Please design the hand knob that closes a centrifuge rotor's cover. It screws onto a stainless nut in the rotor's centre, with an M14 x 2 outside thread. Taking the cover's top face as zero, that thread runs from 7 mm below to 12 above. The nut's upper end has a 6 mm hexagon socket, and a key must reach it with the cover closed, so that the rotor can be lifted out sealed.

The cover is 3 mm thick with a 20.4 mm hole, and has 29.8 mm of free diameter below it. It must come up with the knob, off its two O-rings, but not turn with it. The lid's underside is 23 mm up.

Users tighten it by hand to about 1 N m, which gives some 1,000 / (0.2 x 14) = 360 N. It spins at 13,500 rpm and goes into the autoclave at 121 °C. Yearly need: 2,000.

Everything here is round and spins fast, so the knob is turned, which keeps thread, stem and head on one axis. Aluminium 6061 is light and stands the autoclave; it is anodised.

The M14 thread goes right through. The nut's end comes to 1 mm below the knob's top, where the key finds its socket with the cover still closed. About 17 mm of thread is engaged, ample for 360 N in aluminium.

The head is 30 mm across and 13 high. Finger and thumb then need about 1,000 / 30 = 33 N each for 1 N m, and 10 mm stays free under the lid. Its flat underside presses the cover at 360 / 334 mm² = 1.1 MPa.

Below it, a 20 mm stem passes through the cover. A groove in the stem takes a circlip, 3.2 mm under the head: the 3 mm cover is free to turn, and unscrewing the knob lifts it off the O-rings. The groove leaves 2.5 mm of wall outside the thread.

The model, in build123d:

```python
"""Cover knob. The origin is on the face that presses the cover; the rim is knurled."""

from build123d import *

NUT_THREAD = 14
COVER_T, KNOB_D, KNOB_H, STEM_D, STEM_L = 3, 30, 13, 20, 6


def turned(*outline):
    """A solid of revolution about Z from corners (r, z), or (r, z, fillet)."""
    with BuildPart() as body:
        with BuildSketch(Plane.XZ):
            rounded(*outline)
        revolve()
    return body.part


def rounded(*corners):
    """Adds to the open sketch a polygon from corners (x, y), or (x, y, fillet)."""
    face = Face(Wire.make_polygon([c[:2] for c in corners]))
    for x, y, r in (c for c in corners if len(c) > 2):
        face = face.fillet_2d(r, [face.vertices().sort_by_distance((x, y))[0]])
    add(face if face.normal_at().Z > 0 else -face)


def ring(bore, outside, height):
    return turned((bore / 2, 0), (outside / 2, 0), (outside / 2, height), (bore / 2, height))


def grooved(body, d, z, width):
    """A turned body with a groove of diameter d from height z up."""
    with BuildPart() as piece:
        add(body)
        with Locations((0, 0, z)):
            add(ring(d, 3 * d, width), mode=Mode.SUBTRACT)
    return piece.part


KNOB_STEM = [(STEM_D / 2 - 0.4, -STEM_L), (STEM_D / 2, -STEM_L + 0.4), (STEM_D / 2, 0), (KNOB_D / 2 - 0.5, 0), (KNOB_D / 2, 0.5)]
KNOB_HEAD = [(KNOB_D / 2 - 1, KNOB_H), (KNOB_D / 2, KNOB_H - 1)]
CLIP_GROOVE = (STEM_D - 1, -COVER_T - 1.5, 1.3)  # for a circlip 20

result = grooved(turned((NUT_THREAD / 2, -STEM_L), *KNOB_STEM, *KNOB_HEAD[::-1], (NUT_THREAD / 2, KNOB_H)), *CLIP_GROOVE)
```
